- Moves a syringe's plunger up and down by 30 mm.
- Datum: lead screw's axis; y to the rear; z up from the floor; mm. Carriage shown at its top position.
- Screw: nut with 10 mm body and a flange 26 (y) x 14 x 4, with M3 screws at y ±9.
- Plunger: at y -41, foot at z 43, M3 screw from below.
- Guide: 8 mm rod at y 32, with two bushes 10 mm outside and 15 long.
- Front wall: y -28 to -22, with a slot 11 wide, z 3 to 45.
- Motor plate overhead: underside z 48, with an opening 20 wide, y 23 to 44.
- Holder of the rod's upper end: underside z 71, from y 25 to the rear.
- Home switch: wants a 2 mm pin at z 40, pointing to the rear.
- Peak push 300 N.
- 200 a year.

Plunger and screw lie 41 apart, so 300 N brings a 12.3 N m tilt that the guide must hold. Between floor and motor plate there are 48 mm, of which the stroke takes 30. The body can be only 17 high, room for just one bush. So a sleeve round the rod goes up through the motor plate's opening, 40 long. The bushes' middles are then 24 apart and take 12 300 / 24 = 512 N each, or 4.3 MPa.

I mill it from 6061, then tumble and anodise it. The arm to the plunger is 10 x 8 and has 0.5 at each side in the slot. The plunger acts 21 from the body: 6300 N mm gives 59 MPa, well under yield.

The nut's flange sinks 6 deep into a matching pocket underneath. That keeps it from turning, and its screw heads don't touch the floor at the bottom of the stroke.

CAD program (FreeCAD, mm):

```python
"""Plunger carriage. The screw drives it 41 from the plunger, and two bushes guide it over 40.
Here y counts from the front wall's outer face, so the screw's axis lies at y 28; x and z are the brief's."""

import FreeCAD as App
import Part
from FreeCAD import Vector

UP = Vector(0, 0, 1)
BACK = Vector(0, 1, 0)
SIDES = (-1, 1)
CLEAR = {3: 3.4, 4: 4.5, 5: 5.5}
DRILL_POINT = 0.3  # height of a 118 degree point over its diameter
LEAD_IN = 0.5
VANE_D = 2
BUSH_8 = (8, 10, 15)
NUT_D = 10
SYRINGE_Y = -13
ROD_Y = 60
LIFT_Y = 28
LIFT_HALF, LIFT_BODY_Y, LIFT_Z, LIFT_ARM, LIFT_ARM_Z = 9, (8, 71), (30.5, 47.5), (5, -19), (35, 43)
LIFT_SLEEVE_Y = 52
LIFT_SLEEVE_L = 40
LIFT_NUT_FLANGE, LIFT_NUT_HOLES, LIFT_NUT_SINK = (26, 14), [(0, s * 9) for s in SIDES], 6
LIFT_VANE_Z, LIFT_VANE_SEAT = 40, 4


def block(half, y, z, r):
    """A box between limits in y and z, centred on x 0, with its upright edges rounded."""
    box = Part.makeBox(2 * half, y[1] - y[0], z[1] - z[0], Vector(-half, y[0], z[0]))
    return box.makeFillet(r, [e for e in box.Edges if abs(e.Curve.Direction.z) > 0.5])


def slot(length, width, height, centre):
    """A slot along y, raised from its centre."""
    r = width / 2
    c = length / 2 - r
    outline = Part.Wire([
        Part.LineSegment(Vector(r, -c, 0), Vector(r, c, 0)).toShape(),
        Part.Arc(Vector(r, c, 0), Vector(0, c + r, 0), Vector(-r, c, 0)).toShape(),
        Part.LineSegment(Vector(-r, c, 0), Vector(-r, -c, 0)).toShape(),
        Part.Arc(Vector(-r, -c, 0), Vector(0, -c - r, 0), Vector(r, -c, 0)).toShape(),
    ])
    return Part.Face(outline).extrude(UP * height).translated(centre)


def holes(points, way, d, depth, lead=0, point=False):
    """Drills for holes into a face that looks along way, with a lead-in chamfer and the drill's point if asked."""
    drills = []
    for p in points:
        drills.append(Part.makeCylinder(d / 2, depth, p, way * -1))
        if lead:
            drills.append(Part.makeCone(d / 2 + lead, d / 2, lead, p, way * -1))
        if point:
            drills.append(Part.makeCone(d / 2, 0, DRILL_POINT * d, p - way * depth, way * -1))
    return drills


top = LIFT_Z[0] + LIFT_SLEEVE_L
lift = block(LIFT_HALF, LIFT_BODY_Y, LIFT_Z, 3.5)
lift = lift.fuse(block(LIFT_HALF, (LIFT_SLEEVE_Y, LIFT_BODY_Y[1]), (LIFT_Z[0], top), 3.5))
lift = lift.fuse(block(LIFT_ARM[0], (LIFT_ARM[1], LIFT_Y), LIFT_ARM_Z, 4)).removeSplitter()

# keys the nut's flange
length, width = [size + 0.2 for size in LIFT_NUT_FLANGE]
lift = lift.cut(slot(length, width, LIFT_NUT_SINK, Vector(0, LIFT_Y, LIFT_Z[0])))

drills = holes([Vector(0, ROD_Y, top)], UP, BUSH_8[1], LIFT_SLEEVE_L, LEAD_IN)
drills.append(Part.makeCone(BUSH_8[1] / 2 + LEAD_IN, BUSH_8[1] / 2, LEAD_IN, Vector(0, ROD_Y, LIFT_Z[0])))
drills += holes([Vector(0, LIFT_Y, LIFT_Z[1])], UP, NUT_D + 0.1, LIFT_Z[1] - LIFT_Z[0])
drills += holes([Vector(x, LIFT_Y + y, LIFT_Z[1]) for x, y in LIFT_NUT_HOLES], UP, 3, LIFT_Z[1] - LIFT_Z[0])
drills += holes([Vector(0, SYRINGE_Y, LIFT_ARM_Z[1])], UP, CLEAR[3], LIFT_ARM_Z[1] - LIFT_ARM_Z[0])
drills += holes([Vector(0, LIFT_BODY_Y[1], LIFT_VANE_Z)], BACK, VANE_D, LIFT_VANE_SEAT, point=True)
for drill in drills:
    lift = lift.cut(drill)

result = lift.removeSplitter()
Part.show(result)
```
